Two arms of a scissor lift are overloaded near one end and need reinforcing on their inner faces. That makes 100 pieces a year.

The arm is S355 plate, 80 deep and 20 thick. Measure along it from its knee pivot. A 55 mm round boss passes through arm and reinforcement at the pivot. Round it the arm's end is cut to corners at (-16, ±40) and (-37, ±17), and you must not stand out past that end. A cross beam, 100 x 60, butts square against your part from 80 to 180 along and from 25 below to 35 above the centreline. It needs a weld of 8 mm throat all round.

With 1000 kg on the lift the arm bends by 5.4 kN m at the beam's far edge, falling steadily to 3.1 kN m at 470. It must stand 100,000 lifts.

The bare arm has a modulus of 20 x 80² / 6 = 21,333 mm³, so 5.4 kN m gives about 253 MPa, too much beside a weld for 100,000 lifts. A 10 mm S355 plate, 96 deep, brings the pair to 33,100 mm³ and 163 MPa.

The extra depth also makes room for welds. It leaves an 8 mm ledge past each edge of the arm for a fillet, and 13 mm over the beam, where an 8 mm throat needs a leg of 11.3.

At the knee the plate follows the arm's end, with a 55.4 mm hole for the boss. It widens to full depth by 60 mm, before the beam starts, and keeps it to 360. Then it tapers to 30 mm at 470, so the stiffness fades out instead of stopping at a step. There the arm alone sees 145 MPa.

It is a flat outline with one hole, so laser cutting does everything.

The model, in CadQuery:

```python
"""Arm doubler. Thickens an upper inner arm from its knee to where the lift beam's bending has died down."""

import cadquery as cq

ARM_H = 80
THRUST_KNEE = [(20, ARM_H / 2), (-16, ARM_H / 2), (-37, 17), (-37, -17), (-16, -ARM_H / 2)]  # round the boss of the left knee
BOSS_HOLE = 55.4
DOUBLER_T, DOUBLER_XS, DOUBLER_TIP = 10, (60, 360, 470), 30
DOUBLER_H = ARM_H + 16

start, taper, end = DOUBLER_XS
edge = [(start, DOUBLER_H / 2), (taper, DOUBLER_H / 2), (end, DOUBLER_TIP / 2)]
doubler = (
    cq.Workplane("XY")
    .polyline([*THRUST_KNEE[1:], *[(x, -y) for x, y in edge], *reversed(edge)])
    .close()
    .moveTo(0, 0)
    .circle(BOSS_HOLE / 2)
    .extrude(DOUBLER_T / 2, both=True)
)

result = doubler
```
